- A garden robot looks out through this pane with two cameras and an infrared depth sensor.
- It lies in a flat recess in the cameras' bezel, 3.5 mm deep. Measured from a point 11 mm below the middle of the bezel's lower edge (x sideways, y up, mm), the recess has corners near (±55.4, 20.6), (±53.4, 42) and (±37.6, 60.4), with radii of 7.4 to 13.4.
- The recess's floor has two openings: 80 × 18 centred at (0, 34), and 26 × 13 centred at (0, 52).
- The lenses end 1 mm behind the recess's floor.
- The pane must stay below the recess's edge and close both openings against splashes.
- It meets flying grit, a hose, sun, and a cloth now and then.
- 30,000 a year.

A flat pane needs no mould. It is milled from clear polycarbonate sheet, so the sheet's own surface serves the cameras. Polycarbonate passes visible and near-infrared light and doesn't shatter under grit. Bare, though, it yellows in the sun, and grit and cloth scratch it dull, so the sheet must have a UV-resistant hard coat on its outer face. A die could crack that coat along the edge, which is why the outline is milled.

At 2 mm thick, it lies 1.5 mm below the recess's edge, where a cloth or a branch is less likely to scratch it. The outline follows the recess with a gap of 0.4 mm all round. That takes up the tolerance of both parts and gives the adhesive a bead at the edge.

The pane overlaps the wide opening by 4 mm below, but the upper one by only 1.5 mm at the top. There the seal depends on the bead in the gap, so the adhesive must fill it fully.

The pane can also slide down by the whole gap before the adhesive sets, which is why the gap is so narrow. With 1.2 mm, the overlap at the top would be 0.7 mm, and a pane that slides down would leave a slit of 0.5 mm there. With 0.4 mm, 1.1 mm of the overlap remains.

CAD program (build123d, mm):

```python
"""Camera window."""

import math
from build123d import *

DRAFT = 1.0


def tan(degrees):
    return math.tan(math.radians(degrees))


def mirrored(half):
    """A whole outline from its right half."""
    return [*half, *[(-p[0], *p[1:]) for p in reversed(half) if p[0]]]


def grown(corners, grow):
    """Corners (x, y, radius) in counterclockwise order, their sides moved outward by grow."""
    corners = [(*c, 0)[:3] for c in corners]
    if sum(a[0] * b[1] - a[1] * b[0] for a, b in zip(corners, corners[1:] + corners[:1])) < 0:
        corners.reverse()
    out = []
    for before, (x, y, r), after in zip(corners[-1:] + corners[:-1], corners, corners[1:] + corners[:1]):
        u, v = Vector(x - before[0], y - before[1]).normalized(), Vector(after[0] - x, after[1] - y).normalized()
        step = Vector(u.Y + v.Y, -u.X - v.X) * (grow / (1 + u.dot(v)))
        out.append((x + step.X, y + step.Y, max(r + math.copysign(1, u.cross(v).Z) * grow, 0.4) if r else 0))
    return out


def outline(corners, grow=0):
    """The sketch of a polygon whose corners (x, y, radius) are rounded."""
    corners, ends = grown(corners, grow), []
    for before, (x, y, r), after in zip(corners[-1:] + corners[:-1], corners, corners[1:] + corners[:1]):
        at = Vector(x, y)
        u, v = (Vector(*before[:2]) - at).normalized(), (Vector(*after[:2]) - at).normalized()
        half = math.acos(u.dot(v)) / 2
        ends.append((at + u * (r / math.tan(half)), at + (u + v).normalized() * (r / math.sin(half) - r), at + v * (r / math.tan(half)), r))
    edges = []
    for (a, middle, b, r), following in zip(ends, ends[1:] + ends[:1]):
        edges += [Edge.make_three_point_arc(a, middle, b), Edge.make_line(b, following[0])] if r else [Edge.make_line(b, following[0])]
    return Face(Wire(edges))


def prism(corners, z0, z1, draft=DRAFT, grow=0, plane=Plane.XY):
    """An outline raised from z0, where its sizes hold, to z1. It narrows by the draft, or widens if that is negative."""
    high = abs(z1 - z0)
    if draft < 0:
        return prism(corners, z1, z0, -draft, grow + high * tan(-draft), plane)
    sketch = outline(corners, grow)
    solid = Solid.extrude_taper(sketch, (0, 0, high), draft) if draft else Solid.extrude(sketch, (0, 0, high))
    return plane.offset(z0) * (solid if z1 > z0 else solid.mirror(Plane.XY))


def pad(corners, z0, z1, draft=DRAFT, grow=0, plane=Plane.XY):
    add(prism(corners, z0, z1, draft, grow, plane))


WINDOW = [(56, 20, 9), (54, 42, 14), (38, 61, 8)]

with BuildPart() as window:
    pad(mirrored(WINDOW), 0, 2, 0, -1.0)  # the recess lies 0.6 inside WINDOW, which leaves a gap of 0.4

result = window.part
```
